A satellite's long solar wing is a 1.6 mm laminate board. For launch it lies folded, held at its hinge and by lines 146 and 324 mm out. Near the middle line its long edge must be made stiffer against bending.

Datum: the hinge axis (x = 0), the wing's centreline (y = 0) and its outer face (z = 0), in mm.

- The wing's edge lies at y = 41.5. From x = 99.3 to 200.7 it is cut back to y = 40.45.
- A 3.5 hole goes through the wing at (146, 33).
- Solar cells reach y = 34.5. One ends at x = 137.1, its corner cropped by 7.5; the next begins at x = 158.
- Room above the wing: 1.3. Nothing may pass y = 41.5.
- Below the wing, 2.0 is free at the hole. Under the edge, a 4.7 screw head at (165.75, 38) leaves only 0.6.
- Load: the 0.12 kg wing under 14 g rms vibration.
- Four a year.

Only 1.3 mm of height is free above the wing. The strip is an L: a flange 6 mm wide and 1 mm thick on the wing, and a lip 1 mm wide that fills the cut-back edge down to the wing's underside. Bonded on, the flange works 1.3 mm from the board's middle and adds up to 69,000 × 6 × 1.3² = 0.7 N m², against about 0.57 N m² for the whole bare board.

It runs from x = 100 to 200, across the middle line. The flange's inner edge at y = 35.5 keeps 1 mm from the cells. At x = 146 a tongue widens into the gap between two cells and carries a threaded boss, 3.4 mm in diameter, which locates in the wing's hole. The boss is 1.3 mm long, 0.3 mm short of the far face, so an M2 screw from below clamps the board and not the boss. Bonding carries the shear along the rest.

At four a year it is milled from 3 mm 6061 sheet.

The part in OpenSCAD (millimetres):

```openscad
// Left strip.

$fn = 96;

PCB = 1.6;
PILOT = 3.4;
PILOT_LENGTH = PCB - 0.3;
WING_WIDTH = 83;
LONG_TIES = [146, 324];
STRIP_FROM = 100;
STRIP_TO = 200;
STRIP_WIDTH = 6;
STRIP_THICK = 1;
STRIP_LIP = 1;
STRIP_SCREW = [LONG_TIES[0], 33];

edge = WING_WIDTH / 2;
inner = WING_WIDTH / 2 - STRIP_WIDTH;
at = STRIP_SCREW[0];
tab_r = 3.2;
tab_t = tab_r * tan(22.5);  // from a 45 degree corner to the start of its arc
eps = 0.01;

// Points of a tab_r arc about c, from angle a0 to a1.
function arc(c, a0, a1, n = 12) =
    [for (i = [0:n]) let (a = a0 + (a1 - a0) * i / n) c + tab_r * [cos(a), sin(a)]];

// A rectangle by its edges.
module between(x0, x1, y0, y1) {
    translate([x0, y0]) square([x1 - x0, y1 - y0]);
}

module outline() {
    polygon(concat(
        [[STRIP_FROM, edge], [STRIP_FROM, inner + 1.5], [STRIP_FROM + 1.5, inner]],
        arc([at - 10 - tab_t, inner - tab_r], 90, 45),
        arc([at - 3 + tab_t, inner - 7 + tab_r], 225, 270),
        arc([at + 3 - tab_t, inner - 7 + tab_r], 270, 315),
        arc([at + 10 + tab_t, inner - tab_r], 135, 90),
        [[STRIP_TO - 5, inner], [STRIP_TO, edge - STRIP_LIP], [STRIP_TO, edge]]
    ));
}

difference() {
    union() {
        linear_extrude(STRIP_THICK) outline();
        translate([0, 0, -PCB])
            linear_extrude(PCB + STRIP_THICK)
                between(STRIP_FROM, STRIP_TO, edge - STRIP_LIP, edge);
        // pilot in the wing
        translate([STRIP_SCREW[0], STRIP_SCREW[1], -PILOT_LENGTH])
            cylinder(d = PILOT, h = PILOT_LENGTH + STRIP_THICK / 2);
    }
    translate([STRIP_SCREW[0], STRIP_SCREW[1], -PILOT_LENGTH - eps])
        cylinder(r = 1, h = PILOT_LENGTH + STRIP_THICK + 2 * eps);
}
```
